Two of these carry the tilting head of a laser-marking rotary axis, one at each end; we need 800 a year. The head's trunnion must turn while the user sets the tilt, then be held fast with a hand tool.

Datum is the tilt axis, y up. The greased trunnion is 47.965 mm in diameter and 20.1 mm long, outside a 51 mm collar. The base's top lies at y = -85, from x = -75 to 53; M6 screws stand 14.5 mm out of it at x = ±40, 10.1 mm outward from the collar.

Key and work put 21 N m on each bracket, plus 70 N of weight. Above y = -60, stay within 95 mm of the axis, clear of the open jaws. Reach no more than 25 mm outward from the collar. Indoors, with marking dust. One person lifts the unit, so weight counts.

The bracket is a plain bearing that the user can lock. I mill it from 6061-T6 plate, which is light, and bore it to 48 mm, so the slack trunnion has 0.035 mm of play. A 1.5 mm slit opens one side of the head. Taking up the play closes it by only π x 0.035 = 0.11 mm, so the lips never meet. It is cut last, so that the boring is done in a closed ring.

One M6 screw crosses the slit 37.5 mm from the axis. The opposite wall hinges about 35 mm out, which doubles the pull. With 6 kN left in the screw and a friction of 0.1, the clamp holds 2 x 0.1 x 2.06 x 6 kN x 24 mm = 59 N m, against 21. A pocket open at the top lets the hex key in.

The foot screws enter below the two legs, where there is depth for 17 mm of thread. The window between the legs saves about 80 g.

CAD program (CadQuery, mm):

```python
"""Bracket."""

from math import radians, tan
import cadquery as cq

PITCH = {2: 0.4, 3: 0.5, 4: 0.7, 5: 0.8, 6: 1, 8: 1.25}
CLEAR = {2: 2.4, 3: 3.4, 4: 4.5, 5: 5.5, 6: 6.6, 8: 9}
EDGE = 0.5  # the usual chamfer
AXIS_Z = 97
BASE_W = 128
BASE_T = 12
BASE_X = -11  # its middle lies toward the side where the chuck comes down
FOOT_SCREW_X = 40
FOOT_TAP = 17
BRACKET_T = 20
HEAD_R = 46.5
TOE_H, TOE_R, LEG_X, LEG_ANGLE, ANKLE_R, WAIST_R = 19, 3, 55, 18, 5.5, 12
WINDOW_X, WINDOW_ARC, WINDOW_R = 34, 42.5, 6.5
SLIT, CLAMP_X, CLAMP_SEAT, CLAMP_POCKET = 1.5, -37.5, 7, 12
CLAMP_TAP = 15  # M6
TRUNNION_D = 48
SOLE = BASE_T - AXIS_Z


def tap_drill(d, depth):
    """Size and full depth of the drill for a blind thread."""
    return round(d - PITCH[d], 1), depth + 3 * PITCH[d]


def tapped(d, depth):
    """A blind tapped hole down from y = 0, ending in the point of its drill."""
    drill, full = tap_drill(d, depth)
    return (
        cq.Workplane("XY")
        .polyline([(0, 0), (d / 2, 0), (d / 2, -depth), (drill / 2, -depth),
                   (drill / 2, -full), (0, -full - 0.3 * drill)])
        .close()
        .revolve(360, (0, 0), (0, 1))
    )


def bracket_body():
    """About the tilt axis, y up: a round head on two spread legs, one of which ends in a toe."""
    left, right, toe, slope = BASE_X - BASE_W / 2, BASE_X + BASE_W / 2, SOLE + TOE_H, tan(radians(LEG_ANGLE))
    head = cq.Workplane("XY").circle(HEAD_R).extrude(BRACKET_T / 2, both=True)
    return (
        cq.Workplane("XY")
        .polyline([(left, SOLE), (right, SOLE), (right, toe + (LEG_X - right) / slope), (LEG_X + toe * slope, 0),
                   (-LEG_X - toe * slope, 0), (-LEG_X, toe), (left, toe)])
        .close()
        .extrude(BRACKET_T / 2, both=True)
        .union(head)
        .edges("|Z").filter(lambda e: -HEAD_R < e.Center().y < -1).fillet(WAIST_R)
        .edges(cq.selectors.NearestToPointSelector((-LEG_X, toe, 0))).fillet(ANKLE_R)
        .edges(cq.selectors.NearestToPointSelector((left, toe, 0))).fillet(TOE_R)
    )


def bracket_window():
    sill, slope = SOLE + TOE_H, tan(radians(LEG_ANGLE))
    return (
        cq.Workplane("XY")
        .polyline([(-WINDOW_X, sill), (WINDOW_X, sill), (WINDOW_X + sill * slope, 0), (-WINDOW_X - sill * slope, 0)])
        .close()
        .extrude(BRACKET_T / 2, both=True)
        .cut(cq.Workplane("XY").circle(WINDOW_ARC).extrude(BRACKET_T, both=True))
        .edges("|Z").fillet(WINDOW_R)
    )


trunnion = cq.Workplane("XY").circle(TRUNNION_D / 2).extrude(BRACKET_T, both=True)
bracket = (
    bracket_body()
    .cut(bracket_window())
    .cut(trunnion)
    .faces("|Z").edges().chamfer(EDGE)
)

# the clamp: slit, pocket for the screw head, clearance above the slit and thread below
slit = cq.Workplane("XY").box(HEAD_R + 1, SLIT, BRACKET_T).translate((-(HEAD_R + 1) / 2, 0, 0))
pocket = (
    cq.Workplane("ZX", origin=(CLAMP_X - CLAMP_POCKET, CLAMP_SEAT, 0))
    .slot2D(3 * CLAMP_POCKET, CLAMP_POCKET, 90)
    .extrude(HEAD_R)
)
clearance = cq.Workplane("ZX", origin=(CLAMP_X, 0, 0)).circle(CLEAR[6] / 2).extrude(CLAMP_SEAT)
bracket = (
    bracket.cut(slit)
    .cut(pocket)
    .cut(clearance)
    .cut(tapped(6, CLAMP_TAP).translate((CLAMP_X, 0, 0)))
)

# the foot screws come up through the sole
foot_hole = tapped(6, FOOT_TAP).rotate((0, 0, 0), (1, 0, 0), 180)
for x in (-FOOT_SCREW_X, FOOT_SCREW_X):
    bracket = bracket.cut(foot_hole.translate((x, SOLE, 0)))

result = bracket
```
